- Four baffle strips stop the culture from swirling in a stirred glass vessel. One of these parts at each end of the strips holds them together as a cage: 600 a year.
- Datum: vessel axis.
- Glass bore: 190 mm. The cage is lowered in with the lid and should clear the wall by about 3 mm.
- Strips: 316, 1.9 mm thick, 18 mm wide, set radially at 90° steps, outer edges at 90.1 mm radius.
- Other tubes and probes reach out to 86 mm radius and must pass inside.
- At the upper end, a short lug also ties the cage to a 10 mm tube at 80 mm radius.
- The cage hangs on three fittings that enter close 10 mm holes in the lid, so it must give a little.
- Load: 0.5 N m of stirring torque on four strips at 81 mm radius is 1.5 N a strip, half at each end.
- Immersed in culture; steam at 121 °C, detergent. No pockets that hold liquid.

Between the tubes at 86 mm radius and the glass at 95 mm there are 9 mm, so a thin band on edge fits best. It is 184 mm outside and 1.9 mm thick. That leaves 3 mm to the glass and 4 mm to the tubes, and its inner face meets the strips' outer edges.

- **Material and process:** 316, for contact with the culture. A strip about 572 mm long is laser-cut, rolled round, welded at its seam and electropolished. At 1.9 mm it matches the baffles it is welded to.
- **Height:** 14 mm, which gives each strip a weld line long enough for less than 1 N.
- **Give:** pressed across its diameter, the hoop yields 0.149 R³/EI = 0.07 mm per newton. The cage can be eased by a few tenths of a millimetre by hand, until its three fittings find their holes.
- **Section:** a plain band without folds or holes, so liquid runs off.

CAD program (OpenSCAD, mm):

```openscad
// Hoop.

$fn = 360;

THIN = 1.9;
HOOP_D = 184;
HOOP_WIDTH = 14;

eps = 0.01;

inside = HOOP_D - 2 * THIN;

difference() {
    cylinder(d = HOOP_D, h = HOOP_WIDTH);
    translate([0, 0, -eps])
        cylinder(d = inside, h = HOOP_WIDTH + 2 * eps);
}
```
